- Purpose: gives thin steel parts of a robot's frame a thread for M6 screws.
- Six sit behind 4 mm steel tabs with 6.6 mm holes and hold plastic covers.
- Four sit on the unbroken face of a box tube with a 1.5 mm wall and hold connectors.
- Datum: the face where the screw enters. Screws reach 6.9 mm past it at the rear cover, 7.9 mm at the roof and 7 mm at the connectors, where the tip must not touch the tube.
- Pull on one screw: up to 300 N when someone leans on a cover.
- Covers come off for service, so the threads are used again and again.
- 1,000 pieces a year.

Neither a 4 mm tab nor a 1.5 mm tube wall holds an M6 thread that is used often. A small round boss does, and one size can serve all ten places.

The longest screw reaches 7.9 mm, so I make the boss 8 mm long. At the connectors the 7 mm screw then ends 1 mm before the tube. The shortest still has 6.9 mm of thread, more than its own diameter.

The outside is 14 mm, which leaves 4 mm of steel around the screw and room for a weld round the rim. At a thousand a year it is drilled, tapped and parted from S235 bright bar in one chucking, with no further shape. It is powder coated with the frame, with a plug in the thread, because powder on the flanks would jam the screw.

The part in CadQuery (millimetres):

```python
"""Tab boss."""

import cadquery as cq

BOSS_D = 14
TAB_BOSS_L = 8

result = cq.Workplane("XY").circle(BOSS_D / 2).circle(6 / 2).extrude(TAB_BOSS_L)
```
